This open box keeps a floating field robot's battery, motors and electronics dry. Datum: its middle in plan, x ahead; the rim is at z 21 (mm).

- End plates at x ±215: M4 at y ±116 and ±196, z −6, −26, −62.
- Rails at y ±220: M4 at x 0 and ±140, z −11, −41. Lid spacers: M4 at x ±140, z 12.
- A foam gasket seals the rim; a tongue on it is pressed into each of the rim's notches.
- Motor bosses reach out at the rear through 52 mm openings, y ±155, z −22.
- Battery, 118 × 292 mm, 1.4 kg: middle at x 123, underside z −77. It must lose heat downwards. Straps: M4 at x 55 and 191, y ±100.
- Equipment plate, underside z −78.2: screws at (−170, ±100), (±30, ±136).
- Switch, charging socket, lamps, antenna sockets and vent pass the walls above z −45.
- Water reaches z −74; rotors turn below z −125.
- 500 a year.

More than forty fixings and a watertight wall decide for one moulding over a folded or vacuum-formed box, even at 500 a year. PP-GF30 is stiff and takes up hardly any water. Walls are 2.2 mm thick.

Each frame screw needs depth without entering the dry space. Square pillars 12 mm deep stand on the walls and hold heat-set inserts in holes 9.4 mm deep, which leaves 2.6 mm of plastic behind. The pillars are cored from outside between the inserts, so they don't sink.

Walls have 0.6° of draft, but the seats for plates and rails are upright. Slides form these, the windows and the insert holes; the holes for the fittings are drilled.

The floor lies at z −102, 23 mm above the rotors. Under the battery it rises 23 mm to touch the pack, with shaded air below to take its heat. In deep water this hollow keeps its air, so the heat still crosses that gap to reach the water. Ribs at the pack's ends hold it with 1 mm of play. The rim has 18 notches.

CAD program (CadQuery, mm):

```python
"""Tub."""

import math
import cadquery as cq

DRAFT = 0.6
SCREW_Y = 155
MOTOR_Z = -15
PLATE_X = 215
END_SCREWS_Z = (-6, -26, -62)
INSERT_D = 5.6
INSERT_HEAD = (7.1, 0.8)
INSERT_HOLE_DEPTH = 9.4
TUB_Y, TUB_TOP, TUB_BOTTOM, TUB_R, TUB_KNEE_R = 220, 21, -102, 16, 10
TUB_WALL, PAD_W = 2.2, 13
SIDE_KNEE, FLOOR_Y, END_KNEE, FLOOR_X = -57, 192, -82, 195
TUB_BAY_W, TUB_BAY_DEPTH = 110, 5  # the middle of each end wall stands back
SIDE_RIBS, RIB_T, RIB_DEPTH = (46, 74, 101, 156), 1.4, (4, 10)
SIDE_NOTCHES, FRONT_NOTCHES, NOTCH_W, NOTCH_DEPTH = (0, 55, -55, 110, -110, 165, -165), (82, -82, 160, -160), 9, 11
FLOOR_RIBS_X, FLOOR_RIBS_Y = (-120, 0), (-60, 60)
PLINTH, PLINTH_R, PLINTH_EDGE_R, PLINTH_DRAFT = (112, 316), 6, 1.1, 3  # the floor rises under the battery, which sheds its heat through it to the shade over the water
FENCE_L, FENCE_H, FENCE_PLAY = 80, 6, 1  # a rib at each end of the battery
FLOOR_BOSSES = [(x, s * y) for x, y in ((-170, 100), (-30, 136), (30, 136)) for s in (-1, 1)]
BOSS_D, BOSS_PILOT, BOSS_DEPTH, BOSS_CORE = 8.5, 3.3, 9.5, (4.4, 12)  # cored from below
STRAP_BOSS_D, STRAP_BOSS_CORE = 11, (6.8, 13)  # with inserts for the battery's straps
PILLAR, PILLAR_TOP, LID_PILLAR_TOP = 12, 1, 19  # square pillars on the walls, cored from outside between their inserts
END_PILLARS_Y, BARE_PILLARS_Y, SIDE_PILLAR_X = (-196, -116, 116, 196), (-66, 66), 140
DIMPLE = (18, -36, 6, 0.6)  # in the side wall: place along it, height, size, depth
SEAMS_X, SEAMS_Z, SEAM_W, SEAM_DEPTH = (-47, 28), (-55, 17), 1, 0.4  # two lines down the same wall
RAIL_Z = -26
RAIL_SCREW_PITCH = 30
LID_SCREW_Z = 12
SWITCH, SOCKET = (182, RAIL_Z, 19.25), (-25, RAIL_Z, 16.25)
SIDE_LAMPS, FRONT_LAMP = [(62, RAIL_Z, 8.2), (88, RAIL_Z, 8.2)], (28, -35, 8.2)
VENT = (-26, -22, 12.2)
ANTENNA_SOCKETS = [(-12, -30, 6.5), (12, -30, 6.5)]  # SMA
MOUNT_BOSS_DROP = 7
TUB_WINDOW = 52
TRAY_TOP = -77
TRAY_T = 1.2
TRAY_REAR = -183
TRAY_Y = 146
BATTERY_X, BATTERY = 123, (118, 292, 25)
BATTERY_STRAP_Y = 100
BATTERY_STRAP_FOOT = 13
BATTERY_STRAP_SPAN = BATTERY[0] + 1
BATTERY_SCREW_X = BATTERY_STRAP_SPAN / 2 + BATTERY_STRAP_FOOT - 4.5
STRAP_SCREWS = [(BATTERY_X + k * BATTERY_SCREW_X, s * BATTERY_STRAP_Y) for s in (-1, 1) for k in (-1, 1)]
SLOPE = math.tan(math.radians(DRAFT))


def outline(corners):
    """A sketch through corners (x, y) or (x, y, radius)."""
    points = [c[:2] for c in corners]
    sketch = cq.Sketch().polygon(points + points[:1])
    for x, y, *radius in corners:
        if radius:
            sketch = sketch.vertices(cq.selectors.NearestToPointSelector((x, y, 0))).fillet(radius[0]).reset()
    return sketch


def about_x(corners):
    return corners + [(x, -y, *r) for x, y, *r in reversed(corners)]


def about_y(corners):
    return corners + [(-x, y, *r) for x, y, *r in reversed(corners)]


def facing(at, out):
    """A place whose z points out, and whose y points up."""
    across = cq.Vector(0, 0, 1).cross(cq.Vector(*out))
    return cq.Location(cq.Plane(at, across, out))


def on_wall(wall, along, z):
    """A place on the tub's drafted wall, from outside."""
    lean = (TUB_TOP - z) * SLOPE
    if wall == "side":
        return facing((along, lean - TUB_Y, z), (0, -1, -SLOPE))
    s = 1 if wall == "front" else -1
    return facing((s * (PLATE_X - TUB_BAY_DEPTH - lean), along, z), (s, 0, -SLOPE))


FITTINGS = [("side", *f) for f in (SWITCH, SOCKET, *SIDE_LAMPS)] + [("front", *f) for f in (FRONT_LAMP, *ANTENNA_SOCKETS)] + [("rear", *VENT)]
RAIL_SCREWS_Z = (RAIL_Z + RAIL_SCREW_PITCH / 2, RAIL_Z - RAIL_SCREW_PITCH / 2)
PILLARS = ([(facing((s * PLATE_X, y, 0), (s, 0, 0)), PILLAR_TOP, heights, END_KNEE) for s in (-1, 1) for ys, heights in ((END_PILLARS_Y, END_SCREWS_Z), (BARE_PILLARS_Y, ())) for y in ys]
           + [(facing((x, s * TUB_Y, 0), (0, s, 0)), LID_PILLAR_TOP, (LID_SCREW_Z, *RAIL_SCREWS_Z), SIDE_KNEE) for s in (-1, 1) for x in (-SIDE_PILLAR_X, SIDE_PILLAR_X)]
           + [(facing((0, s * TUB_Y, 0), (0, s, 0)), PILLAR_TOP, RAIL_SCREWS_Z, SIDE_KNEE) for s in (-1, 1)])
TUB_INSERTS = [place * cq.Location((0, z, 0)) for place, _, heights, _ in PILLARS for z in heights]
STRAP_INSERTS = [cq.Location((x, y, TRAY_TOP)) for x, y in STRAP_SCREWS]
MOUNT_AXES = [(s * SCREW_Y, MOTOR_Z - MOUNT_BOSS_DROP) for s in (-1, 1)]
TUB_WINDOWS = [facing((-PLATE_X, y, z), (-1, 0, 0)) for y, z in MOUNT_AXES]
FITTING_HOLES = [(on_wall(wall, along, z), d) for wall, along, z, d in FITTINGS]


def tub_rim(d=0.0, lean=0.0):
    """Plan of the tub's rim, d inside its outer face, or of the walls where they have leaned in below it."""
    x, bay = PLATE_X - d - lean, TUB_BAY_W / 2 + 0.4 * d + math.tan(math.pi / 8) * lean
    inside = d + lean
    quarter = [(x - TUB_BAY_DEPTH, bay - TUB_BAY_DEPTH, 6 + inside), (x, bay, 6 - inside), (x, TUB_Y - inside, TUB_R - inside)]
    half = about_y(quarter)
    return outline(about_x(half))


def tub_body(d=0.0):
    """The tub as a solid, d inside its skin: drafted walls, and a bilge that slopes to the floor."""
    def bilge(wall, knee, floor):
        lean = (wall - floor) / (knee - TUB_BOTTOM)
        shift = d * math.hypot(1, lean)
        return outline(about_y([(floor + lean * d - shift, TUB_BOTTOM + d), (wall + lean * (TUB_TOP - knee) - shift, TUB_TOP)]))

    foot = TUB_BOTTOM - 1
    body = (
        cq.Workplane("XY")
        .placeSketch(
            tub_rim(d, (TUB_TOP - foot) * SLOPE).moved(cq.Location((0, 0, foot))),
            tub_rim(d).moved(cq.Location((0, 0, TUB_TOP))),
        )
        .loft(ruled=True)
    )
    if not d:  # upright seats for the plates and rails
        pads = [(x, s * (TUB_Y - 1), PAD_W, 2) for s in (-1, 1) for x in (-SIDE_PILLAR_X, 0, SIDE_PILLAR_X)] + [(PLATE_X - 1, y, 2, PAD_W) for y in END_PILLARS_Y]
        pads += [(1 - PLATE_X, s * (END_PILLARS_Y[2] + END_PILLARS_Y[3]) / 2, 2, END_PILLARS_Y[3] - END_PILLARS_Y[2] + PAD_W) for s in (-1, 1)]
        for x, y, length, width in pads:
            body = body.union(cq.Workplane("XY", origin=(x, y, TUB_BOTTOM)).rect(length, width).extrude(TUB_TOP - TUB_BOTTOM))
    return (
        body
        .intersect(cq.Workplane("YZ").placeSketch(bilge(TUB_Y, SIDE_KNEE, FLOOR_Y)).extrude(2 * PLATE_X, both=True))
        .intersect(cq.Workplane("XZ").placeSketch(bilge(PLATE_X, END_KNEE, FLOOR_X)).extrude(2 * TUB_Y, both=True))
        .faces("<Z").edges().fillet(TUB_KNEE_R - d)
    )


def tub_skin(d=0.0):
    """The same, with the floor raised under the battery."""
    height = TRAY_TOP - TUB_BOTTOM
    spread = d + height * math.tan(math.radians(PLINTH_DRAFT))
    plan = cq.Sketch().rect(PLINTH[0] + 2 * spread, PLINTH[1] + 2 * spread).vertices().fillet(PLINTH_R + spread).reset()
    plinth = (
        cq.Workplane("XY", origin=(BATTERY_X, 0, TUB_BOTTOM - TUB_WALL + d))
        .placeSketch(plan)
        .extrude(height, taper=PLINTH_DRAFT)
        .faces(">Z").edges().fillet(PLINTH_EDGE_R + d)
    )
    skin = tub_body(d).cut(plinth)
    foot = skin.faces("<Z").val().innerWires()[0].Edges()
    return skin.newObject(foot).fillet(PLINTH_EDGE_R + TUB_WALL - d)


NOTCHES = [facing((x, s * TUB_Y, TUB_TOP), (0, s, 0)) for s in (-1, 1) for x in SIDE_NOTCHES] + [facing((PLATE_X, y, TUB_TOP), (1, 0, 0)) for y in FRONT_NOTCHES]


def boss_cores():
    return [cq.Solid.makeCone(size / 2, size / 2 - 0.2, depth, cq.Vector(x, y, TUB_BOTTOM)) for places, (size, depth) in ((FLOOR_BOSSES, BOSS_CORE), (STRAP_SCREWS, STRAP_BOSS_CORE)) for x, y in places]


def notch_cutters():
    half = NOTCH_W / 2
    notch = outline(about_y([(half - 0.5, -NOTCH_DEPTH, half - 1), (half + 0.5, 0)]))
    cutter = cq.Workplane("XY", origin=(0, 0, -2 * TUB_WALL)).placeSketch(notch).extrude(3 * TUB_WALL).val()
    return [cutter.moved(place) for place in NOTCHES]


def pillar_cores():
    """The pockets in the pillars, from the outside of the walls."""
    # The lowest of each runs out in the bilge, as a solid foot would void
    boss, cores = INSERT_D / 2 + TUB_WALL, []
    for place, top, heights, knee in PILLARS:
        for upper, lower in zip([top - TUB_WALL] + [z - boss for z in heights], [z + boss for z in heights] + [knee - 1.6 * PILLAR]):
            if upper - lower > TUB_WALL:
                mouth = cq.Sketch().rect(PILLAR - 2 * TUB_WALL, upper - lower).vertices().fillet(1.5).reset()
                core = cq.Workplane("XY").placeSketch(mouth).extrude(PILLAR - TUB_WALL, taper=1).val()
                inward = cq.Location((0, (upper + lower) / 2, 0), (0, 1, 0), 180)
                cores.append(core.moved(place * inward))
    return cores


def insert_hole():
    head, height = INSERT_HEAD
    return (
        cq.Workplane("XZ")
        .polyline([(0, -INSERT_HOLE_DEPTH), (INSERT_D / 2, -INSERT_HOLE_DEPTH), (INSERT_D / 2, -height), (head / 2, -height), (head / 2, 0), (0, 0)])
        .close()
        .revolve(360, (0, 0, 0), (0, 1, 0))
        .val()
    )


def wall_marks():
    """The dimple and the two seams in the side wall."""
    (along, z, size, depth), (low, high) = DIMPLE, SEAMS_Z
    dimple = cq.Solid.makeCone(size / 2 - depth, size / 2 + depth, 2 * depth, cq.Vector(0, 0, -depth))
    seam = cq.Workplane("XY").box(SEAM_W, high - low, 2 * SEAM_DEPTH, centered=(True, False, True)).val()
    return [dimple.moved(on_wall("side", along, z))] + [seam.moved(on_wall("side", x, low)) for x in SEAMS_X]


def wall_hole(place, size):
    return cq.Solid.makeCylinder(size / 2, 4 * TUB_WALL, cq.Vector(0, 0, -2 * TUB_WALL)).moved(place)


def tub_ribs():
    """Pillars and ribs on the walls, ribs on the floor, and the bosses for the equipment plate and the battery's straps."""
    tray = TRAY_TOP - TRAY_T
    rib = (  # stands on a wall, which lies at y = 0
        cq.Workplane("XY", origin=(0, 0, END_KNEE))
        .rect(RIB_T - 0.4 + 2 * SLOPE * (TUB_TOP - END_KNEE), 2 * (TUB_WALL + RIB_DEPTH[1]))
        .workplane(offset=TUB_TOP - END_KNEE)
        .rect(RIB_T - 0.4, 2 * (TUB_WALL + RIB_DEPTH[0]))
        .loft(ruled=True)
        .val()
    )
    solids = [rib.moved(cq.Location((k * x, s * TUB_Y, 0))) for x in SIDE_RIBS for k in (-1, 1) for s in (-1, 1)]
    for place, top, _, _ in PILLARS:
        height = top - TUB_BOTTOM
        spread = 2 * height * SLOPE
        pillar = cq.Workplane("XY").rect(PILLAR + spread, 2 * PILLAR + spread).extrude(height, taper=DRAFT).val()
        solids.append(pillar.moved(place * cq.Location((0, TUB_BOTTOM, 0), (1, 0, 0), -90)))
    for places, length, width in (([(x, 0) for x in FLOOR_RIBS_X], RIB_T, 2 * TRAY_Y), ([((TRAY_REAR + BATTERY_X) / 2, y) for y in FLOOR_RIBS_Y], BATTERY_X - TRAY_REAR, RIB_T)):
        floor_ribs = (
            cq.Workplane("XY", origin=(0, 0, TUB_BOTTOM + 1))
            .pushPoints(places)
            .rect(length + 0.4, width + 0.4)
            .extrude(tray - TUB_BOTTOM - 1, taper=DRAFT)
        )
        solids += floor_ribs.solids().vals()
    fences = (
        cq.Workplane("XY", origin=(0, 0, TRAY_TOP - 1))
        .pushPoints([(BATTERY_X, s * (BATTERY[1] / 2 + FENCE_PLAY + RIB_T / 2)) for s in (-1, 1)])
        .rect(FENCE_L, RIB_T)
        .extrude(FENCE_H + 1, taper=DRAFT)
    )
    solids += fences.solids().vals()
    for places, size, top in ((FLOOR_BOSSES, BOSS_D, tray), (STRAP_SCREWS, STRAP_BOSS_D, TRAY_TOP)):
        solids += [cq.Solid.makeCone(size / 2 + 0.28, size / 2, top - TUB_BOTTOM - 0.5, cq.Vector(x, y, TUB_BOTTOM + 0.5)) for x, y in places]

    pilots = [cq.Solid.makeCylinder(BOSS_PILOT / 2, BOSS_DEPTH, cq.Vector(x, y, tray - BOSS_DEPTH)) for x, y in FLOOR_BOSSES]
    pin = insert_hole()
    return (
        cq.Workplane(obj=solids[0])
        .union(cq.Workplane().newObject(solids[1:]))
        .intersect(tub_skin(TUB_WALL / 2))
        .cut(cq.Workplane().newObject(pilots + [pin.moved(place) for place in STRAP_INSERTS]))
    )


pin = insert_hole()
tub = (
    tub_skin()
    .cut(tub_skin(TUB_WALL))
    .union(tub_ribs())
    .cut(cq.Workplane().newObject(boss_cores() + notch_cutters() + pillar_cores() + wall_marks()))
    .cut(cq.Workplane().newObject([pin.moved(place) for place in TUB_INSERTS]))
    .cut(cq.Workplane().newObject([wall_hole(place, TUB_WINDOW) for place in TUB_WINDOWS]))
    .cut(cq.Workplane().newObject([wall_hole(place, size) for place, size in FITTING_HOLES]))
)

result = tub
```
